A bench drill shows its drilling depth on a dial that turns with the feed shaft. A fixed pointer is needed to read it against. Distances are in mm from the shaft's axis, or out from the flat face of the head.
- The dial is 58 across. Its scale begins 12.2 out from the face, with marks 3 and 6 long that start at that edge.
- The marks lie 2.8 apart, one for each millimetre of depth. Depths are to repeat within 0.5 mm, or 1.4 at the rim.
- Behind the dial stands a cast boss, 58.5 across, with a 3 mm fillet at its root.
- The face has a tapped M4 hole 40 from the axis, level with it.
- Hands and chips brush past.
- Quantity: 5,000 a year.

The hole is on the head's face and the scale stands 12 mm in front of it, so the pointer is an angle: a tab under the screw and a finger bent up beside the dial.

The finger is 14 mm high and overlaps the marks by 1.8 mm. It stands 1 mm off the dial, close enough to read without much error from a slanting view, yet free of the turning rim. Over its last 7 mm it tapers from 10 mm to 1.6 mm, which is narrower than the 2.8 mm between marks.

The bend has an outside radius of 3.5 mm. A sharp corner would sit on the boss's root fillet and tilt the tab.

It carries no load, so 0.91 mm DC01 sheet will do; it bends without cracking. A progressive die pierces, trims and bends it. The tab's free corners are rounded, and tumbling takes off the burrs that a passing hand would meet. Paint makes it stand out and stops rust.

The model, in FreeCAD:

```python
"""Pointer. A tab under its screw, with a finger bent up beside the dial.

The origin lies on the head's face, in the middle of the screw's hole; x points to the shaft's axis, 40 away, and z out from the face.
"""

import math

import FreeCAD as App
import Part
from FreeCAD import Vector

CLEAR = {2.9: 3.2, 4: 4.5, 5: 5.5, 6: 6.6, 8: 9, 10: 10.5, 12: 12.5}
HEAD_Y = 34
FEED_BOSS_Y = -46
POINTER_R, POINTER_W, POINTER_END_R, POINTER_BEND_R, POINTER_TAPER, POINTER_TIP = 40, 10, 4.5, 2.6, 7, 1.6
DIAL_D = 58
COVER_T = 0.91

POINTER_FINGER, POINTER_H = POINTER_R - DIAL_D / 2 - 1, -FEED_BOSS_Y - HEAD_Y + 2

finger, top, half, tip = POINTER_FINGER, POINTER_H, POINTER_W / 2, POINTER_TIP / 2

# The bent strip, seen from the side; both bends share one centre
outer_r = POINTER_BEND_R + COVER_T
bend_x, bend_z = finger - outer_r, outer_r


def side(x, z):
    return Vector(x, -half, z)


def bend(r):
    """The quarter bend of radius r, from the tab up to the finger."""
    mid = r * math.sqrt(0.5)
    return Part.Arc(side(bend_x, bend_z - r), side(bend_x + mid, bend_z - mid), side(bend_x + r, bend_z)).toShape()


strip = Part.Wire([
    Part.makeLine(side(-half, 0), side(bend_x, 0)),
    bend(outer_r),
    Part.makeLine(side(finger, bend_z), side(finger, top)),
    Part.makeLine(side(finger, top), side(finger - COVER_T, top)),
    Part.makeLine(side(finger - COVER_T, top), side(finger - COVER_T, bend_z)),
    bend(POINTER_BEND_R),
    Part.makeLine(side(bend_x, COVER_T), side(-half, COVER_T)),
    Part.makeLine(side(-half, COVER_T), side(-half, 0)),
])
pointer = Part.Face(strip).extrude(Vector(0, 2 * half, 0))

# The finger's taper, seen from the end
points = [(-half, 0), (half, 0), (half, top - POINTER_TAPER), (tip, top), (-tip, top), (-half, top - POINTER_TAPER)]
taper = Part.makePolygon([Vector(-finger, y, z) for y, z in points + points[:1]])
pointer = pointer.common(Part.Face(taper).extrude(Vector(2 * finger, 0, 0))).removeSplitter()

# The upright edges at the tab's free end
corners = [e for e in pointer.Edges
           if abs(e.CenterOfMass.x + half) < 0.01 and abs(abs(e.CenterOfMass.y) - half) < 0.01]
pointer = pointer.makeFillet(POINTER_END_R, corners)
pointer = pointer.cut(Part.makeCylinder(CLEAR[4] / 2, COVER_T))

result = pointer
Part.show(result)
```
